- Job: spread a magnet's flux evenly into the ring gap where the coil of a laboratory balance moves.
- Datum: the magnet's upper face on its axis, z up.
- Magnet: a disc 17.9 mm across and 6 mm high. The plate is bonded on it and has to find its centre without a jig. At most 1 T passes through the face.
- Steel pot round it: bore 28 mm, rim at z 5 mm.
- Coil in the gap: 21.6 mm inside, 26.4 mm outside, from z −2 to 7 mm. It moves up to 0.3 mm up and down and may not touch.
- Coil hub above: underside at z 6.2 mm, moving with the coil.
- The force per ampere should not change as the coil moves.
- Quantity: 4,000 a year, for dry indoor use.

The plate has to turn the flux from the magnet's face outward through its edge, so it is soft steel. It is round and small, so it is turned from bar, then nickel-plated against rust.

At 20 mm diameter it leaves 0.8 mm to the coil's bore. It is 5 mm thick and ends level with the pot's rim. At the magnet's edge the flux passes a section of π x 17.9 x 5 = 281 mm², more than the magnet's 252 mm². So 1 T from the magnet becomes 0.9 T in the plate, well below saturation.

The coil is 9 mm high and reaches past the plate's edge by 2 mm above and 1.5 mm below. When it moves 0.3 mm, as many turns leave the field at one end as enter at the other. Above, 1.2 mm remain to the hub.

A rim 0.5 mm deep, 18 mm inside, drops over the magnet and centres the plate with 0.05 mm of play all round.

CAD program (CadQuery, mm):

```python
"""Pole plate."""

import cadquery as cq

pole_d = 20
pole_h = 5
magnet_seat = (18, 0.5)

seat, depth = magnet_seat
pole = (
    cq.Workplane("XZ")
    .polyline([(0, 0), (seat / 2, 0), (seat / 2, -depth), (pole_d / 2, -depth), (pole_d / 2, pole_h), (0, pole_h)])
    .close()
    .revolve(360, (0, 0), (0, 1))
)

result = pole
```
